A strain wave reducer of ratio 100 needs its fixed internal gear. Heights run from the face of the bearing ring that carries it.

1. It meshes with a flexible gear of 200 teeth, module 0.5, pitch diameter 101.6 mm, tips up to 102.45 mm, lying from −2.5 to +15.5. A cam lifts this gear by 0.5 mm at two opposite places and draws it in as much between them.
2. The bearing ring offers a 108 mm bore, 4.7 mm deep, for centring.
3. A cover with a 135 mm bore fits over the part and seats at +16.
4. M6 bolts pass through on a 122 mm circle, from 0° in steps of 90° and from 11.25° in steps of 22.5°. Four M4 threads in the bearing ring, from 45° in steps of 90°, hold the part; the cover lies flat above them.
5. Torque is 345 N m rated and 1,400 N m momentary; backlash stays under 1 arc minute.
6. Grease must not pass the lower joint.
7. Yearly need: 1,500.

Ratio 100 with 200 teeth on the moving gear asks for two more here: 202. Their pitch diameter is 102.6 mm, so a lift of 0.5 mm brings the pitch circles together. Tips at 101.9 mm let the drawn-in teeth pass with about 0.2 mm to spare.

The blank is turned from continuously cast ductile iron, whose graphite helps the flanks when grease is thin. The teeth run right through from −4 to +16, so one broach can cut them all. The ring is then held on an arbor in its own teeth while both pilots and faces are ground. That ties the pilots to the mesh within 0.008 mm, which the backlash needs.

A 4 mm spigot enters the bearing ring and leaves 2.2 mm of iron behind the tooth roots. The main body has 15.7 mm. Counterbores 5 mm deep sink the M4 heads, and an O-ring groove in the lower face lies inside the bolt circle.

CAD program (build123d, mm):

```python
"""Circular spline. The brief's zero, the bearing ring's face, is at z = 49 here; the front is up."""

import math
from build123d import *

SPLINE_Z = 49  # joint of inner ring and circular spline
SPLINE_TOP = 65
EDGE = 0.5  # chamfer of edges and lead-ins
BREAK = 0.3  # chamfer of small edges
PILOT_PLAY = 0.008  # the pilots are ground to close fits: a press would shrink the teeth and swell the bearing ring's raceway
BOLT = 6
FIXED_PCD, FIXED_BOLTS = 122, 16
CLEARANCE = {4: 4.5, 5: 5.5, 6: 6.6}
FRONT_SCREWS = 4
SPLINE_SCREW = 4
SPLINE_SCREWS = 4
SPLINE_SINK_D = 8
SPLINE_SINK = 5
SPLINE_TEETH = 202
MODULE = 0.5
SHIFT = 1.6
SPLINE_PITCH_D = MODULE * (SPLINE_TEETH + 2 * SHIFT)
SPLINE_TIP_D, SPLINE_ROOT_D = 101.9, SPLINE_PITCH_D + 2 * MODULE
SPLINE_GAP = [(SPLINE_TIP_D - 0.1, 1.24), (102.2, 0.938), (SPLINE_ROOT_D, 0.256)]
SPLINE_D = 135  # the size 40 circular spline's pilot
SPIGOT_D, SPIGOT_L = 108, 4  # centres the circular spline in the inner ring
SPLINE_O_RING = (109, 1.5, 2.0, 1.15)


def spaced(count, start=0.0):
    return [start + 360 * k / count for k in range(count)]


def on_circle(pcd, angles):
    return [(pcd / 2 * math.cos(math.radians(a)), pcd / 2 * math.sin(math.radians(a))) for a in angles]


FIXED_HOLES = on_circle(FIXED_PCD, spaced(FIXED_BOLTS, 180 / FIXED_BOLTS))
FRONT_SCREW_HOLES = on_circle(FIXED_PCD, spaced(FRONT_SCREWS))
SPLINE_SCREW_HOLES = on_circle(FIXED_PCD, spaced(SPLINE_SCREWS, 180 / SPLINE_SCREWS))


def C(size):
    """A chamfered corner of a section."""
    return chamfer, size


def section(*corners):
    """Half section of a turned piece through corners (diameter, z), each with its C() if it has one."""
    with BuildSketch() as half:
        Polygon(*[(d / 2, z) for d, z, *_ in corners], align=None)
        for d, z, *edge in corners:
            for how, size in edge:
                how(half.vertices().sort_by_distance((d / 2, z, 0))[0], size)
    return Plane.XZ * half.sketch


def face(z, way=1):
    """The plane of a face at z that looks to the front (1) or to the rear (-1)."""
    return Plane((0, 0, z), (1, 0, 0), (0, 0, way))


def places(points, z, way=1):
    return [Pos(x, y, 0) * face(z, way).location for x, y in points]


def o_ring_groove(o_ring, z, way):
    """Section of the groove in a face at z that looks that way."""
    bore, _, width, depth = o_ring
    return section((bore, z), (bore + 2 * width, z), (bore + 2 * width, z - way * depth), (bore, z - way * depth))


def toothed_outline(teeth, flank):
    """Corners round a wheel with a tooth on +x; flank: (diameter, the tooth's thickness there), from root to tip."""
    sides = [(d, -thickness) for d, thickness in flank] + flank[::-1]
    return [on_circle(d, [middle + math.degrees(thickness / d)])[0] for middle in spaced(teeth) for d, thickness in sides]


SPLINE_OUTLINE = toothed_outline(SPLINE_TEETH, SPLINE_GAP)  # the broach

outside, spigot, foot = SPLINE_D - PILOT_PLAY, SPIGOT_D - PILOT_PLAY, SPLINE_Z - SPIGOT_L
with BuildPart() as spline:
    revolve(section(
        (SPLINE_TIP_D, foot, C(BREAK)), (spigot, foot, C(BREAK)), (spigot, SPLINE_Z), (outside, SPLINE_Z, C(EDGE)),
        (outside, SPLINE_TOP, C(EDGE)), (SPLINE_TIP_D, SPLINE_TOP, C(BREAK))), Axis.Z)
    revolve(o_ring_groove(SPLINE_O_RING, SPLINE_Z, -1), Axis.Z, mode=Mode.SUBTRACT)
    with Locations(*places(FIXED_HOLES, SPLINE_TOP), *places(FRONT_SCREW_HOLES, SPLINE_TOP)):
        CounterSinkHole(CLEARANCE[BOLT] / 2, CLEARANCE[BOLT] / 2 + BREAK, counter_sink_angle=90)
    with Locations(*places(SPLINE_SCREW_HOLES, SPLINE_TOP)):
        CounterBoreHole(CLEARANCE[SPLINE_SCREW] / 2, SPLINE_SINK_D / 2, SPLINE_SINK)
    with BuildSketch(Plane.XY.offset(foot)):
        Polygon(*SPLINE_OUTLINE, align=None)
    extrude(amount=SPLINE_TOP - foot, mode=Mode.SUBTRACT)

result = spline.part
```
